- Joins a soft EVA breathing hose to a rigid spigot, so that the hose goes on and off by hand with under 40 N.
- Datum: the hose's end face; depths run into the hose.
- Hose cuff: 14.3 mm outside; bore 13.5 mm, narrowing to 13.2 at 12.5 mm deep. There a bead gives an inner groove of 14.6 mm diameter.
- Spigot: 12.0 mm at its root, 11.7 at its tip, 12 mm long, with a shoulder of about 13 mm at the root.
- The part must stay in the hose when the hose is pulled off.
- Airtight at 10 kPa suction; washed at 50 °C.
- Two per product: 400,000 a year.

One side of this sleeve must hold and the other must let go. It is injection moulded in LDPE, soft enough to seal without a gasket and to be stripped off its core.

Outside, it is 13.8 mm at the flange and tapers with the cuff, which stretches 0.3 mm over it. Near the tip a barb stands 0.33 mm proud and locks in the bead's groove. An estimated 55 N holds it there, to be tested. A 1 mm flange, as wide as the cuff, stops it at the hose's end.

Inside, the bore clears the spigot by 0.2 mm on the diameter all along, with the same taper. Only a ring 2 mm long, 5 mm deep, touches: it stands 0.2 mm proud all round and so grips by 0.2 mm on the diameter. That seals, and keeps the estimated push to 23 N, well below the barb's hold. A chamfer leads the spigot in.

The model, in FreeCAD:

```python
"""Hose insert. A soft sleeve whose barb locks in the cuff's first bead and whose ring seals on the spigot."""

from math import radians, tan
import FreeCAD as App
import Part
from FreeCAD import Vector

LEAD_IN = 0.3
FIT_DRAFT = 0.7  # push fits are 1:40 cones
SPIGOT_D = 12
CUFF_D = 14.3
INSERT_D, INSERT_L, FLANGE_T = 13.8, 14, 1
INSERT_BORE = SPIGOT_D + 0.2  # clears the spigot, so that the hose pulls off by hand
RING_AT, RING_H, RING_L = 5, 0.2, 2  # ring in the insert that seals on the spigot and grips it by 0.2
BARB_H, BARB_L = 0.35, 2  # at the insert's tip

cone = tan(radians(FIT_DRAFT))
tip_r = INSERT_D / 2 - INSERT_L * cone
barb_foot = (BARB_L + BARB_H) * cone / (1 + cone)  # height of the sleeve's surface on the barb's 45 degree flank

points = [
    Vector(INSERT_BORE / 2 + LEAD_IN, 0, -FLANGE_T),
    Vector(CUFF_D / 2, 0, -FLANGE_T),
    Vector(CUFF_D / 2, 0, 0),
    Vector(INSERT_D / 2, 0, 0),
    Vector(tip_r + barb_foot, 0, INSERT_L - BARB_L - BARB_H + barb_foot),
    Vector(tip_r + BARB_H, 0, INSERT_L - BARB_L),
    Vector(tip_r, 0, INSERT_L),
    Vector(INSERT_BORE / 2 - (FLANGE_T + INSERT_L) * cone, 0, INSERT_L),
    Vector(INSERT_BORE / 2 - LEAD_IN * cone, 0, LEAD_IN - FLANGE_T),
]
profile = Part.Face(Part.makePolygon(points + [points[0]]))
sleeve = profile.revolve(Vector(0, 0, 0), Vector(0, 0, 1), 360)

ring_r = INSERT_BORE / 2 - (FLANGE_T + RING_AT) * cone
ellipse = Part.Ellipse(
    Vector(ring_r, 0, RING_AT + RING_L / 2),
    Vector(ring_r + RING_H, 0, RING_AT),
    Vector(ring_r, 0, RING_AT),
)
ring = Part.Face(Part.Wire(ellipse.toShape())).revolve(Vector(0, 0, 0), Vector(0, 0, 1), 360)

result = sleeve.fuse(ring)
Part.show(result)
```
